One cover closes each end of a pneumatic gripper's body, over a gasket 0.5 mm thick when squeezed. Seen on the joint, from the middle of the body's top edge, two 12 mm bores lie at (±9, -17), a 3 mm round air gallery at (0, -3.5), and a flat gallery 3 high at -8.3 whose end centres are at ±5.3. At one end of the body the round gallery must feed one bore and the flat gallery the other; at the far end they must swap. M3 threads wait at (±15.5, -4.7) and (0, -21.5). The body is 45 wide, has open switch slots in its sides at -17, and its rails pass below from -29.5. The piston's 8 mm bumper ring must stop 2 mm inside the bore. Air at 6.9 bar, metered by holes of 0.6 and 0.7 mm, loads one bore with 78 N; the other's resting piston adds 78 N. Six hundred are used yearly.

The swap needs no second version. One channel leads from the round gallery to the right-hand bore, the other from the flat gallery at -5.3 to the left-hand bore. Put on the far end, the cap is turned half round, so the same channels reach the opposite bores.

I mill it from 6061-T6, 45 x 29 x 8 mm, which leaves 0.5 mm above the rails. Spigots of 11.9 mm centre it in the bores. They are 2.5 high, so past the gasket they stand 2 mm inside and form the piston's stop. The channels, 2 wide and 1.5 deep, cut down through the spigots and run out beyond the bumper's edge, so air reaches the piston even when it rests on the stop. Their 3 mm² is over seven times the area of a 0.7 mm hole, so they don't slow the stroke.

Three counterbored M3 screws share the 156 N of both bores. Side notches keep the switch slots open.

CAD program (OpenSCAD, mm):

```openscad
// End cap. z = 0 is the face on the gasket. Its channels lead each gallery to one bore; the far cap, turned round, crosses them over.

$fn = 96;
eps = 0.01;

LEAD = 0.3;  // lead-in chamfers
CLEAR = 3.4;
COUNTERBORE = [6.5, 3.6];
TILT = 45;
SLOPE = sin(TILT);
VALVE_PITCH = 7.5;
PORT_STEP = VALVE_PITCH * SLOPE;
BODY_W = 45;
BORE_X = 9;
BORE_Z = -17;
NOTCH_W = 5.5;
SWITCH_SLOT_DEPTH = 5;
ROUND_GALLERY_Z = -3.5;
FLAT_GALLERY_Z = -8.3;
CAP_T = 8;
CAP_H = 29;
CAP_SCREWS = [[-15.5, -4.7], [15.5, -4.7], [0, -21.5]];
SPIGOT_D = 11.9;
SPIGOT_H = 2.5;
CHANNEL_W = 2;
CHANNEL_DEPTH = 1.5;
CHANNELS = [
    [[0, ROUND_GALLERY_Z], [BORE_X - 1, ROUND_GALLERY_Z], [BORE_X + 1, ROUND_GALLERY_Z - 2], [BORE_X + 1, BORE_Z + 3.5]],
    [[-PORT_STEP, FLAT_GALLERY_Z], [1 - BORE_X, BORE_Z + 3.5]]
];

module slot(a, b, wide) {
    hull()
        for (p = [a, b])
            translate(p) circle(d = wide);
}

// A screw hole down from z = 0, with its head sunk.
module counterbored(through) {
    translate([0, 0, -through - eps]) cylinder(d = CLEAR, h = through + 2 * eps);
    translate([0, 0, -COUNTERBORE[1]]) cylinder(d = COUNTERBORE[0], h = COUNTERBORE[1] + eps);
}

module side_notches(wide) {
    reach = SWITCH_SLOT_DEPTH - wide / 2;
    for (x = [-BODY_W / 2, BODY_W / 2])
        slot([x - reach, BORE_Z], [x + reach, BORE_Z], wide);
}

module cap_outline() {
    difference() {
        translate([-BODY_W / 2, -CAP_H]) square([BODY_W, CAP_H]);
        side_notches(NOTCH_W);
    }
}

module spigot() {
    translate([0, 0, -SPIGOT_H]) {
        cylinder(d1 = SPIGOT_D - 2 * LEAD, d2 = SPIGOT_D, h = LEAD);
        translate([0, 0, LEAD]) cylinder(d = SPIGOT_D, h = SPIGOT_H - LEAD + eps);
    }
}

module channels() {
    for (way = CHANNELS, i = [0 : len(way) - 2])
        slot(way[i], way[i + 1], CHANNEL_W);
}

difference() {
    union() {
        linear_extrude(CAP_T) cap_outline();
        for (x = [-BORE_X, BORE_X])
            translate([x, BORE_Z, 0]) spigot();
    }
    translate([0, 0, -SPIGOT_H - eps])
        linear_extrude(CHANNEL_DEPTH + SPIGOT_H + eps) channels();
    for (place = CAP_SCREWS)
        translate([place[0], place[1], CAP_T]) counterbored(CAP_T);
}
```
